At both ends of a laser cutter's moving gantry beam, a part is needed that closes the hollow 150 mm square beam against metal dust and carries one end of a way bellows and a sheet end cover. From the centre of the beam's end face, its M6 threads lie 63 mm to front and rear, 60 mm up and 42 mm down; the bellows' tab, 10 mm long, lies flat at 125 mm up with two M4 screws 100 mm apart about a line 15 mm to the front, and the cover's side walls, 237 mm apart inside about that same line, take M4 screws at 78 and 108 mm up, all 5 mm beyond the end face. The cover weighs 1.6 kg and pulls with 57 N if the gantry hits its shock absorbers (1.333 m/s stopped in 25 mm is 35.5 m/s²); 400 are needed a year.

Everything here hangs on the edges, so I use one flat plate of 237 x 200 x 10 mm, laser-cut, with its edges drilled and tapped in a jig. The width fills the space between the cover's walls, and the height runs from the beam's underside to the bellows' tab. That covers the whole hollow end.

The thickness comes from the edge threads: an M4 in the middle of 10 mm keeps 3 mm of metal on each side, and the 10 mm tab lies fully on the top edge. Because all edge threads sit at mid-thickness, front and back are alike and the same plate fits either end of the beam. Four 6.6 mm holes take the M6 screws into the beam, offset 15 mm to the rear of the plate's middle.

The plate rides on the gantry at 1 g. In 6061 it weighs about 1.3 kg; steel of the same size would weigh 3.7 kg. Powder coating finishes it.

CAD program (FreeCAD, mm):

```python
"""Beam end plate.

y runs to the front from the plate's middle, and z runs up; the centre of the beam's end face lies at y = -15, z = 187.
"""

import FreeCAD as App
import Part
from FreeCAD import Vector

RIGHT = Vector(1, 0, 0)
UP = Vector(0, 0, 1)
BOTH = (1, -1)
PITCH = {2: 0.4, 3: 0.5, 4: 0.7, 5: 0.8, 6: 1, 8: 1.25, 10: 1.5, 20: 2.5}
CLEARANCE = {2: 2.4, 3: 3.4, 4: 4.5, 5: 5.5, 6: 6.6, 8: 9, 10: 11}


def spaced(count, pitch, middle=0):
    return [middle + pitch * (k - (count - 1) / 2) for k in range(count)]


THIN = 1.5
END_PLATE = 10
PLATE_T = 25
RISER_H = 87
BEAM = 150
BEAM_Z = PLATE_T + RISER_H + BEAM / 2
CAP_Y = 15
CAP_L = 240
END_HOLES = [(y, BEAM_Z + z) for y in spaced(2, 126) for z in (60, -42)]
# Rows of screws: diameter, length, way the heads face, points under the heads
CAP_SCREWS = [
    (4, 10, Vector(0, s, 0), [Vector(END_PLATE / 2, s * CAP_L / 2, z) for z in (265, 295)])
    for s in BOTH
]
BELLOWS_FRAME = 2
X_BELLOWS_Z = 314
TAB_SCREWS = (4, 10, UP, [Vector(END_PLATE / 2, y, X_BELLOWS_Z) for y in spaced(2, 100)])


def tap(d, length, way, points):
    """Tapped holes for a row of screws, three pitches deeper than their tips."""
    depth = length + 3 * PITCH[d]
    return [Part.makeCylinder(d / 2, depth, point, way * -1) for point in points]


plate = Part.makeBox(
    END_PLATE,
    CAP_L - 2 * THIN,
    X_BELLOWS_Z - BELLOWS_FRAME - (BEAM_Z - BEAM / 2),
    Vector(0, THIN - CAP_L / 2, BEAM_Z - BEAM / 2),
)
holes = [
    Part.makeCylinder(CLEARANCE[6] / 2, END_PLATE, Vector(0, y - CAP_Y, z), RIGHT)
    for y, z in END_HOLES
]
holes += tap(*TAB_SCREWS)
for row in CAP_SCREWS:
    holes += tap(*row)

result = plate.cut(holes)
Part.show(result)
```
